This part carries a charging arm on the left side of a driverless truck. Sizes are y forward from the truck's rear and z above the floor.

- Its seat is an upright 8 mm wall with tapped M8 holes at y 304 and 456, z 325 and 435.
- Below z 300 a skirt stands 15 mm proud of that wall. Above z 462 a post plate begins.
- The arm is a 120 x 200 x 4 mm tube, welded on square to the wall, centred at y 380, z 360. Its lower end lies against the skirt.
- Two charging cables pass through the wall at y 355, z 368, in a grommet whose lip is 54 mm across.
- The dock can push the arm's tip, 218 mm from the skirt's face, with 500 N fore and aft.
- The arm must come off for repair.
- One per truck, 150 a year.

The tube is taller than the gap between skirt and post, so its lower 40 mm has to lie on the skirt. A foot exactly 15 mm thick fills the step and gives the tube one flat plane to stand on. I cut it from S235 plate by laser.

It is 190 mm long and runs from z 302 to 460, which leaves 2 mm to the skirt and 2 mm to the post. The four 9 mm screw holes lie 16 mm outside the tube's sides, so an M8 socket head and its key have room beside the weld.

A 500 N push acts 233 mm from the wall and makes 117 Nm. Shared over screws 152 mm apart, that is about 0.4 kN a screw.

The cable hole is 58 mm, which clears the grommet's lip and still opens inside the tube. The cables therefore stay covered all the way to the contacts.

CAD program (CadQuery, mm):

```python
"""Charger foot, drawn lying flat: x is the truck's y, y is the height above the floor, and z runs through the thickness, from the tube's face at 0 to the wall."""

import cadquery as cq

SIDES = (-1, 1)
CLEAR = {3: 3.4, 4: 4.5, 5: 5.5, 6: 6.6, 8: 9, 10: 11, 12: 13.5, 16: 17.5}  # ISO 273, medium
HALF = 410
SKIRT_HALF = 425
SKIRT_TOP = 300
POST_LOW = 462
CHARGE_AT = (380, 360)
CHARGE_WAY, CHARGE_WAY_D = (355, 368), 50
CHARGE_SCREWS = [(CHARGE_AT[0] + u * 76, z) for u in SIDES for z in (325, 435)]

result = (
    cq.Workplane("XY")
    .center(CHARGE_AT[0], (SKIRT_TOP + POST_LOW) / 2)
    .rect(2 * 95, POST_LOW - SKIRT_TOP - 4)
    .extrude(SKIRT_HALF - HALF)
    .edges("|Z")
    .fillet(6)
    .cut(cq.Workplane("XY").pushPoints(CHARGE_SCREWS).circle(CLEAR[8] / 2).extrude(SKIRT_HALF - HALF))
    .cut(cq.Workplane("XY").center(*CHARGE_WAY).circle((CHARGE_WAY_D + 8) / 2).extrude(SKIRT_HALF - HALF))
)
```
